Inside a mobile robot, flat cross beams hold the battery and electronics. Each beam end needs a support on the side wall that can be moved along the wall and locked.

Taking the middle of the wall's slot, on the wall's face, as datum:
- The slot has a 6.5 mm mouth, 3 mm lips, and a space 17 mm wide behind them that ends 15.5 mm from the face.
- The beam is 25.4 mm wide and 6.35 mm thick and lies on top of the support. Two M4 × 12 screws come down through it, 6.5 mm either side of the middle and 9.5 mm from the wall.
- Another fitting in the slot may end 24 mm from the middle.
- Load: 20 N down, bumps included.
- Locking is from inside the robot, with the walls already joined. Before that, fittings can be slid in from the slot's ends.

Yearly need: 60.

With only 20 N to carry, the screws and the slot set the sizes, not strength. The piece is a T. A bar 46 × 13 × 5 mm lies behind the lips, and a tongue comes out through the mouth to carry the beam.

The tongue is 6.1 mm thick, for 0.4 mm of play in the mouth. That also gives the M4 screws enough thread, since 12 − 6.35 leaves 5.65 mm. It is as wide as the beam and stands 16 mm out from the wall, so the holes at 9.5 mm have metal all round.

Two M5 set screws, 17.5 mm either side of the middle, push against the slot's back and pull the bar onto the lips. There they clear the tongue, and a key reaches them through the mouth. The bar's half length of 23 mm leaves 1 mm to the next fitting.

S235 steel keeps these small threads sound through repeated moves. The T is milled from a block, tapped in a jig and zinc plated.

CAD program (build123d, mm):

```python
"""Beam carrier. Origin on the wall's face in the middle of the slot; the tongue points along +z."""

from build123d import *

SIDES = (1, -1)  # the two ways along the wall from the middle
SLOT_LIP = 3
TONGUE = 6.1  # whatever runs in a slot's mouth
CARRIER_L, CARRIER_T, CARRIER_H, CARRIER_REACH, CARRIER_SCREW_X = 46, 5, 13, 16, 17.5
BEAM_W = 25.4
BEAM_SCREW_X, BEAM_SCREW_IN = 6.5, 9.5

with BuildPart() as carrier:
    with BuildSketch(Plane.XY.offset(-SLOT_LIP)):
        Rectangle(CARRIER_L, CARRIER_H)
        with GridLocations(2 * CARRIER_SCREW_X, 0, 2, 1):
            Circle(5 / 2, mode=Mode.SUBTRACT)
    extrude(amount=-CARRIER_T)
    with BuildSketch(Plane.XY.offset(-SLOT_LIP)):
        Rectangle(BEAM_W, TONGUE)
    extrude(amount=SLOT_LIP + CARRIER_REACH)
    with Locations(*[Location((a * BEAM_SCREW_X, 0, BEAM_SCREW_IN), (90, 0, 0)) for a in SIDES]):
        Cylinder(4 / 2, TONGUE, mode=Mode.SUBTRACT)

result = carrier.part
```
